Please design the small gear that joins a brass bell-shaped wheel to the next wheel in a servo's train. Heights are from the underside of the bell's web.

The web is 1.4 mm thick and has a toothed hole, made to your tooth form: 4.30 mm at the tips, 3.7 mm at the roots. Your piece enters it from above and must take its torque by shape. The next wheel has 35 teeth, module 0.4, 20 degrees, shift -0.4, at 9 mm centres, between 2.6 and 4.4 mm. Its teeth are already cut 0.03 mm thinner at the pitch circle, which is the backlash for this mesh.

Both turn on a fixed, hardened pin of 2.00 mm. Below, a plastic seat ends at -0.1 mm; above, a brass bush begins at 4.7 mm. Some end float is needed.

Stall torque is 0.14 N m for a second or two; speed is up to 720 rpm at 6 V. Greased, 0 to 60 °C. 50,000 a year.

The centres give 2 x 9 / 0.4 - 35 = 10 teeth. A shift of +0.4 matches the wheel and thickens the roots, which matters because each of these teeth meets the load 3.5 times for every one of the wheel's.

At stall the load, before friction, is 0.14 / 0.002 = 70 N on 1.8 mm of face, or about 320 MPa with a form factor of 0.3. The bore also runs on a hard pin. Both point to a hard skin on a tough core, so I hob it from 16MnCr5 and case-harden it.

The teeth run the whole length. Over the first 1.4 mm they are turned down to a 4.32 mm stub, 0.02 mm tight in the web, and the shoulder sets the depth. The full teeth go on for 3.1 mm, past the wheel, to within 0.2 mm of the bush, which leaves 0.3 mm of float in all. The bore is 2.02 mm, with 0.65 mm of metal under the tooth roots.

The part in CadQuery (millimetres):

```python
"""Second pinion."""

from math import acos, cos, pi, radians, sin, tan
import cadquery as cq

LEAD_IN = 0.3
BORE_LEAD_IN = 0.2
PINION_2 = (0.4, 10, 0.4)


def tip_r(gear):
    return gear[0] * (gear[1] / 2 + 1 + gear[2])


def root_r(gear):
    return gear[0] * (gear[1] / 2 - 1.25 + gear[2])


METAL_PRESS = 0.02
GEAR_BORE = 2.02
PINION_2_W = 3.1
STUB_2_D = 4.3
BELL_WEB = 1.4


def polar(r, angle):
    return r * cos(angle), r * sin(angle)


def teeth(gear, tip, pressure_angle=20, root_fillet=0.55):
    """The outline of an involute spur gear, with a tooth on +x."""
    module, count, shift = gear
    angle, pitch_r = radians(pressure_angle), module * count / 2
    base_r, root = pitch_r * cos(angle), root_r(gear)

    def half_tooth(r):
        roll = acos(min(1, base_r / r))
        return module * (pi / 2 + 2 * shift * tan(angle)) / (2 * pitch_r) + tan(angle) - angle - tan(roll) + roll

    foot, step = root + root_fillet * module, 2 * pi / count
    toe = min(half_tooth(root) + 0.7 * root_fillet * module / root, 0.46 * step)
    # Arcs of one tooth, each by three (radius, angle) points: the flank in two, the root's fillet, the tip and the floor of the gap
    rising = [
        [(root, -toe), ((foot + 3 * root) / 4, -(half_tooth(foot) + 2 * half_tooth(root) + toe) / 4), (foot, -half_tooth(foot))]
    ]
    for span in ((0, 0.15, 0.35), (0.35, 0.7, 1)):
        rising.append([(r, -half_tooth(r)) for r in (foot + (tip - foot) * share for share in span)])
    falling = [[(r, -turn) for r, turn in reversed(arc)] for arc in reversed(rising)]
    crest = [(tip, side * half_tooth(tip)) for side in (-1, 0, 1)]
    floor = [(root, turn) for turn in (toe, step / 2, step - toe)]

    outline = cq.Workplane("XY").moveTo(*polar(root, -toe))
    for k in range(count):
        for _, middle, end in [*rising, crest, *falling, floor]:
            outline = outline.threePointArc(
                polar(middle[0], k * step + middle[1]), polar(end[0], k * step + end[1])
            )
    return outline.close()


def pinion_blank(gear, width, stub_d, stub_l):
    """Half section of a pinion's blank, stub down."""
    tip, stub, bore, length = tip_r(gear), stub_d / 2 + METAL_PRESS / 2, GEAR_BORE / 2, stub_l + width
    return [(bore, BORE_LEAD_IN), (bore + BORE_LEAD_IN, 0), (stub - LEAD_IN, 0), (stub, LEAD_IN), (stub, stub_l), (tip, stub_l),
            (tip, length - LEAD_IN), (tip - LEAD_IN, length), (bore + BORE_LEAD_IN, length), (bore, length - BORE_LEAD_IN)]


def stub_pinion(gear, width, stub_d, stub_l):
    blank = (
        cq.Workplane("XZ")
        .polyline(pinion_blank(gear, width, stub_d, stub_l))
        .close()
        .revolve(360, (0, 0, 0), (0, 1, 0))
    )
    toothed = teeth(gear, tip=tip_r(gear) + 0.02).extrude(stub_l + width)
    return blank.intersect(toothed, clean=True)


SECOND_PINION = (PINION_2, PINION_2_W, STUB_2_D, BELL_WEB)

result = stub_pinion(*SECOND_PINION)
```
